A small uncrewed boat has hull and deck shells of ASA that end in one plane near the bow, and this part closes that opening and keeps the sea out. Measured from the keel on the centreline, the shells' outside has a round bottom, is about 106 mm wide at 352 mm up and 137 mm at 370 mm, and is crowned at 399 mm; the hull is 5 mm thick, the deck 3.5 mm, and either may stray by 2.5 mm. The hull's top edge stands inside the deck's lip, and leaves 110 mm clear across the boat. A crushable foam bow is bonded to the front face and passes on 4 kN, spread over it, in a collision. 100 are needed a year.

The plate has to seal two shells that are never quite true, and push on their ends when the bow is struck. ASA sheet bonds to the ASA shells and moves with them in heat. A router cuts the piece from one side, with no tool to pay for.

- **Flange:** 3.9 mm thick, to the shells' outside line, so a knock presses it onto their edges.
- **Plug:** it brings the middle to 10 mm. It stands 3 mm or more inside the shells, and adhesive fills that gap.
- **Plug sides:** they run straight up to the crown and do not follow the flare.

The 4 kN is about 0.10 MPa over the face. Across the opening at its widest, 110 mm at the flare, the 10 mm section sees 0.10 × 110² / 8 / 16.7 = 9.1 MPa. The plug is only 89 mm wide there, so the flange alone spans the last 10.5 mm on each side. At the plug's edge its 3.9 mm see 0.10 × 10.5 × 99.5 / 2 / 2.54 = 21 MPa, the most in the plate, and about half of the 40 MPa or so at which ASA yields.

CAD program (CadQuery, mm):

```python
"""Stem plate. The collision bulkhead. A knock on the bow presses its cap onto the edges of hull and deck, which are bonded round its plug.

y runs up, and the keel's outside on the centreline is at y = 684. The front face is at z = 0, and the plug points aft, toward +z."""

import math
import cadquery as cq

SEAM_Y = 184
WALL, HULL_WALL = 3.5, 5
BOND = 0.1
LIP_Z = 1054
SHEER_Z = 1076
DECK_Z = 1186
LIP_DRAFT = 1.3
GAP = 3  # the formed shells stray by 0.5 %, 2.5 mm a side; so much is left for adhesive between them, and round what stands in them
RIM_Z = 1069
RIM_FOOT = 1052
RIM_DRAFT = 3
HALF_BEAM = 510
SIDE_SLOPE, FORE_SLOPE, WING_SLOPE = 21, 9, 15
BROW_Y = 832  # where the foredeck levels out
SHEER = [(30, 14, 0), (296, 108, 86), (778, HALF_BEAM, 100), (3400, HALF_BEAM, 0)]
CROWN = [(0, DECK_Z - BROW_Y * math.tan(math.radians(FORE_SLOPE)), 0), (BROW_Y, DECK_Z, 18), (3400, DECK_Z, 0)]
LINES = [(120, 700, 28, 69, 35, 76, 3), (184, 684, 46, 93, 53, 68, 3), (270, 667, 62, 113, 78, 44, 5), (400, 646, 80, 132, 118, 24, 20), (640, 624, 114, 165, 170, 16, 40),
         (880, 614, 164, 180, 217, WING_SLOPE, 30), (1270, 607, 256, 180, 282, WING_SLOPE, 32), (1600, 605, 294, 175, 315, WING_SLOPE, 28), (1900, 606, 302, 170, 322, WING_SLOPE, 24),
         (2150, 627, 302, 155, 322, WING_SLOPE, 22), (2500, 675, 293, 130, 315, WING_SLOPE, 20), (2700, 709, 277, 122, 308, WING_SLOPE, 20), (3100, 785, 214, 144, 295, WING_SLOPE, 20),
         (3200, 804, 197, 146, 292, WING_SLOPE, 20)]
TRANSOM_CAP, TRANSOM_PLUG = 4, 6  # of the stem plate too


def tan(degrees):
    return math.tan(math.radians(degrees))


def eased(table, y):
    value = table[0][1] + (table[1][1] - table[0][1]) / (table[1][0] - table[0][0]) * (y - table[0][0])
    for a, b, c in zip(table, table[1:], table[2:]):
        turn, past, ease = (c[1] - b[1]) / (c[0] - b[0]) - (b[1] - a[1]) / (b[0] - a[0]), y - b[0], b[2]
        value += turn * (0 if past < -ease else past if past > ease else (past + ease) ** 2 / (4 * ease))
    return value


def fair(table, y):
    """The table's row at y, on curves that pass through its rows and never overshoot them."""
    k = min(max(sum(row[0] <= y for row in table) - 1, 0), len(table) - 2)

    def slope(i, c):
        p, q = ((table[j + 1][c] - table[j][c]) / (table[j + 1][0] - table[j][0]) for j in (max(i - 1, 0), min(i, len(table) - 2)))
        return 2 * p * q / (p + q) if p * q > 0 else 0

    h = table[k + 1][0] - table[k][0]
    t = (y - table[k][0]) / h
    return [(1 + 2 * t) * (1 - t) ** 2 * table[k][c] + t * (1 - t) ** 2 * h * slope(k, c) + t * t * (3 - 2 * t) * table[k + 1][c] + t * t * (t - 1) * h * slope(k + 1, c) for c in range(1, len(table[0]))]


def blend(a, corner, b, length):
    return [corner + (a - corner).normalized() * length, corner, corner + (b - corner).normalized() * length]


def spread(y):
    """A width square to the sheer is this much more across the boat."""
    return math.hypot(1, (eased(SHEER, y + 1) - eased(SHEER, y - 1)) / 2)


def rim(y):
    """The outside of the hull's bonding flange at its top, where the deck's lip has begun to turn in."""
    return eased(SHEER, y) - (WALL + GAP + 1) * spread(y)


def hull_half(y):
    """Half a section of the hull, laid in the xy plane: bottom, bilge, side and knuckle."""
    keel, bilge, rise, knuckle, wing, soft = fair(LINES, y)
    tip = rim(y) - (RIM_Z - RIM_FOOT) * tan(RIM_DRAFT)
    knuckle_z = RIM_FOOT - (tip - knuckle) * tan(wing)
    a, b, k, w = (cq.Vector(x, z) for x, z in ((0, keel), (bilge, keel), (knuckle, knuckle_z), (tip, RIM_FOOT)))
    return [a, b, b + (k - b).normalized() * rise, *blend(b, k, w, soft)]


def deck_half(y, soft=10.8):
    """Half a section of the deck, laid in the xy plane: crown, crease, side slope, sheer and lip."""
    sheer, crown = eased(SHEER, y), eased(CROWN, y)
    inward = (SHEER_Z - LIP_Z) * tan(LIP_DRAFT) * spread(y)
    a, c, e, lip = (cq.Vector(x, z) for x, z in ((0, crown), (sheer - (crown - SHEER_Z) / tan(SIDE_SLOPE), crown), (sheer - inward, SHEER_Z + inward * tan(SIDE_SLOPE)), (sheer, LIP_Z)))
    return [a, *blend(a, c, e, 4.5), *blend(c, e, lip, soft), lip]


def inset(half, y, wall):
    """The half section that lies wall inside the skin, measured square to it."""
    points, before, after = half(y), half(y - 1), half(y + 1)
    normals = [cq.Vector(a.y - b.y, b.x - a.x).normalized() * (1 if half is hull_half else -1) for a, b in zip(points, points[1:])]
    out = []
    for i, p in enumerate(points):
        m, n, drift = normals[max(i - 1, 0)], normals[min(i, len(normals) - 1)], (after[i] - before[i]) * 0.5
        d, e, c = wall * math.hypot(1, m.dot(drift)), wall * math.hypot(1, n.dot(drift)), m.dot(n)
        out.append(p + (m * d if c > 0.9999 else (m * (d - c * e) + n * (e - c * d)) * (1 / (1 - c * c))))
    return out


def bend(a, corner, b):
    turn = (corner - a).getAngle(b - corner)
    pull = 4 / 3 * math.tan(turn / 4) / math.tan(turn / 2)
    return [a, a + (corner - a) * pull, b + (corner - b) * pull, b]


def ring(points, bends):
    """The whole section from its port half."""
    both = [cq.Vector(-p.x, p.y) for p in points[:0:-1]] + points
    middle = len(points) - 1
    corners = {middle + side * i for i in bends for side in (-1, 1)}
    outline, i = cq.Workplane("XY").moveTo(both[0].x, both[0].y), 0
    while i < len(both) - 1:
        if i + 1 in corners:
            outline = outline.bezier(bend(*both[i:i + 3]))
            i += 2
        else:
            outline = outline.lineTo(both[i + 1].x, both[i + 1].y)
            i += 1
    return outline.close()


def end_outline(y):
    """The outside of hull and deck at their open end."""
    return ring([*hull_half(y), *deck_half(y)[:0:-1]], (1, 4, 8, 11))


hull, crown = inset(hull_half, SEAM_Y, HULL_WALL + GAP), inset(deck_half, SEAM_Y, WALL + GAP)[0]
cap = end_outline(SEAM_Y).extrude(TRANSOM_CAP - BOND)
plug = ring([*hull[:4], cq.Vector(hull[3].x, crown.y)], (1,)).extrude(TRANSOM_CAP + TRANSOM_PLUG)

result = cap.union(plug)
```
